Between two parts of a robot joint there is an open gap 5.5 mm high, which must be closed against dust and splashes after the joint has been screwed together. The ring you design sits on a collar of the turning side, 144 mm across and 2 mm high, with a small fillet at its foot. The fixed side's end face lies over it, from 143 to 151 mm across, and passes at up to 120°/s. A stretched rubber band goes round the ring and has a bead inside, 1.3 mm wide and 0.4 mm deep, at mid-height; the ring has to keep that band in place. Coolant mist is present, and the ring must come off again for service. 6,000 a year.

The ring may touch a face that moves past at 2.09 rad/s × 0.074 m = 0.15 m/s, so it is PTFE, which runs dry and stands coolant. PTFE does not flow like an ordinary moulding plastic, so the ring is turned from tube.

It has to enter a closed joint from the side, so it is slit through by 1.2 mm and sprung open. The rubber band covers the slit and draws the ring onto its collar.

The height is 5.3 mm, which leaves 0.2 mm in the gap. The bore is 144.1 mm, 0.1 mm over the collar, and both its ends are eased by 0.3 mm to clear the fillet, so the ring fits either way up. The wall is 1.5 mm. A groove at mid-height, 1.5 mm wide and 0.5 mm deep, takes the band's bead with a little room and leaves 1 mm of wall beneath it.

CAD program (CadQuery, mm):

```python
"""Large sliding ring."""

import cadquery as cq

RING_HIGH = 5.3
SLIDER_WALL = 1.5
SLIDER_SLIT = 1.2
RING_BEAD = 0.5
RING_BEAD_WIDE = 1.5

d = 151
step_r = d / 2 - 3.5


def ring_bead(radius, wide, deep=RING_BEAD):
    """The groove for the bead of the rubber band"""
    low, high = (RING_HIGH - wide) / 2, (RING_HIGH + wide) / 2
    return [(radius, low), (radius - deep, low), (radius - deep, high), (radius, high)]


def sliding_ring_section(step_r):
    """Both ends of the bore are eased to clear the fillet at the collar's foot"""
    inner, ease = step_r + 0.05, 0.3
    outer = inner + SLIDER_WALL
    return [(outer, 0), *ring_bead(outer, RING_BEAD_WIDE), (outer, RING_HIGH),
            (inner + ease, RING_HIGH), (inner, RING_HIGH - 2 * ease), (inner, 2 * ease), (inner + ease, 0)]


slit = (
    cq.Workplane("XY")
    .center(step_r, 0)
    .box(3 * SLIDER_WALL, SLIDER_SLIT, RING_HIGH, centered=(True, True, False))
)

slider = (
    cq.Workplane("XZ")
    .polyline(sliding_ring_section(step_r))
    .close()
    .revolve(360, (0, 0), (0, 1))
    .cut(slit)
)

result = slider
```
